- Insulates the lower coil heads of a 230 V fan motor and keeps its connections in place.
- Heights are from the mounting face. Angles run anticlockwise seen from the inlet.
- Coil heads: radius 16 to 30.8 mm, height 19.8 to 33.8 mm.
- A PA6-GF30 neck stands inside them: 32 mm across at height 33.8, 31.6 mm at its lower end, 18.6.
- The rotor turns outside, at radius 34.3 mm. Earthed metal below reaches height 15.
- Three live splices, 2.6 mm radially, 5 mm along and 2 mm high: radius 18.6 at 90°, 24.6 at 86°, 22.15 at 55°. Winding tails, 0.8 mm thick, come down to them; the last has two, side by side.
- A thermal protector, 7 mm radially, 15 mm along and 3.5 mm high, must touch the heads at radius 22.15, 0°.
- The leads are tied down at radius 21, 132°. The cable's pull is taken elsewhere.
- The protector opens at 130 °C.
- 50,000 a year.

Live splices have to be kept apart above earthed metal, so the cap itself carries their holders. It is moulded in flame-retardant PA6-GF30, which insulates and welds to the neck of the same base plastic.

- **Cap:** walls and roof are 1.2 mm. The rim is 65.6 mm across, which leaves 1.5 mm to the rotor. The sides taper by 1° to leave the mould.
- **Weld:** the hole is 31.6 mm as welded. It is moulded 0.25 mm tighter, and that plastic melts onto the neck.
- **Splices:** each is pushed between two walls 2.6 mm apart. The walls are 3 mm high, so they stand 1 mm beyond the splice, and they end at height 15.6, clear of the metal below. A 2.5 × 1.6 mm opening in the roof passes one tail or two.
- **Protector:** a 9 × 17 mm window leaves 1 mm all round and lets it lie directly on the copper.
- **Leads:** a cord passes under a bridge 1.2 mm thick. Its eye goes through the roof, so a straight mould pin forms it without a slide.

The model, in CadQuery:

```python
"""Connection cover. The lead-side cap, with a chamber for each splice; its origin lies in the middle of the stator stack, 50 mm above the mounting face."""

import math

import cadquery as cq

STACK = 30
END_DISC = 1.2
NECK_OUT = 16
NECK_DRAFT = 0.2
COIL_H = 14
COIL_SPLIT_R = 22
PAPER_T = 0.3
COVER_T, COVER_R = 1.2, 32.8
DISC_Z = STACK / 2 + END_DISC
COIL_Z = DISC_Z + COIL_H
PAPER_R = COIL_SPLIT_R + PAPER_T / 2
WINDOW = (9, 17)
SPLICE, TAIL_D, CHAMBER_T, CHAMBER_H = (2.6, 5, 2), 0.8, 1, 3
SPLICES = {"main": (18.6, 90), "aux": (24.6, 86), "common": (PAPER_R, 55)}  # radius and angle
BRIDGE, BRIDGE_AT = (2.4, 8), (21, 132)  # the leads are laced to it


def under_heads(r, angle, drop=0.0):
    """A workplane below the lead-side heads, facing down; its x points outward."""
    x, y = math.cos(math.radians(angle)), math.sin(math.radians(angle))
    return cq.Workplane(cq.Plane(origin=(r * x, r * y, -COIL_Z - drop), xDir=(x, y, 0), normal=(0, 0, -1)))


def make_winding_cover(melt=0.0):
    """A closed cap over the heads, welded to the insulation's neck."""
    neck_r = NECK_OUT - NECK_DRAFT - melt / 2
    neck = cq.Workplane("XY").circle(neck_r).extrude(COIL_H + 2 * COVER_T)
    rim = cq.selectors.BoxSelector(
        (-neck_r - 0.1, -neck_r - 0.1, COIL_H - 0.1),
        (neck_r + 0.1, neck_r + 0.1, COIL_H + 0.1),
        boundingbox=True,
    )
    return (
        cq.Workplane("XY")
        .circle(COVER_R)
        .extrude(COIL_H + COVER_T, taper=1)
        .faces(">Z")
        .edges()
        .fillet(2.5)
        .faces("<Z")
        .shell(-COVER_T)
        .cut(neck)
        .edges(rim)
        .chamfer(0.25)
    )


def bridge_eye():
    """The room under the lacing bridge, which is cored through the cover's roof."""
    return under_heads(*BRIDGE_AT).rect(BRIDGE[0] + 2, BRIDGE[1] / 2).extrude(2 * COVER_T, taper=5)


melt = 0.0

cover = make_winding_cover(melt).rotate((0, 0, 0), (1, 0, 0), 180).translate((0, 0, -DISC_Z))

for at in SPLICES.values():
    chamber = (
        under_heads(*at, COVER_T)
        .rarray(SPLICE[0] + CHAMBER_T, 1, 2, 1)
        .rect(CHAMBER_T, SPLICE[1] + 2)
        .extrude(CHAMBER_H)
        .edges("|Z")
        .fillet(0.3)
    )
    cover = cover.union(chamber)

for at in SPLICES.values():  # for the tails
    slot = under_heads(*at).rect(SPLICE[0] - 0.1, 2 * TAIL_D).extrude(COVER_T).edges("|Z").fillet(0.3)
    cover = cover.cut(slot)

window = under_heads(PAPER_R, 0).rect(*WINDOW).extrude(COVER_T).edges("|Z").fillet(1)
cover = cover.cut(window)

bridge_outline = cq.Sketch().rect(*BRIDGE).vertices().fillet(0.5)
bridge = under_heads(*BRIDGE_AT, COVER_T).placeSketch(bridge_outline).extrude(2 * COVER_T, taper=3)
cover = cover.union(bridge).cut(bridge_eye())

result = cover
```
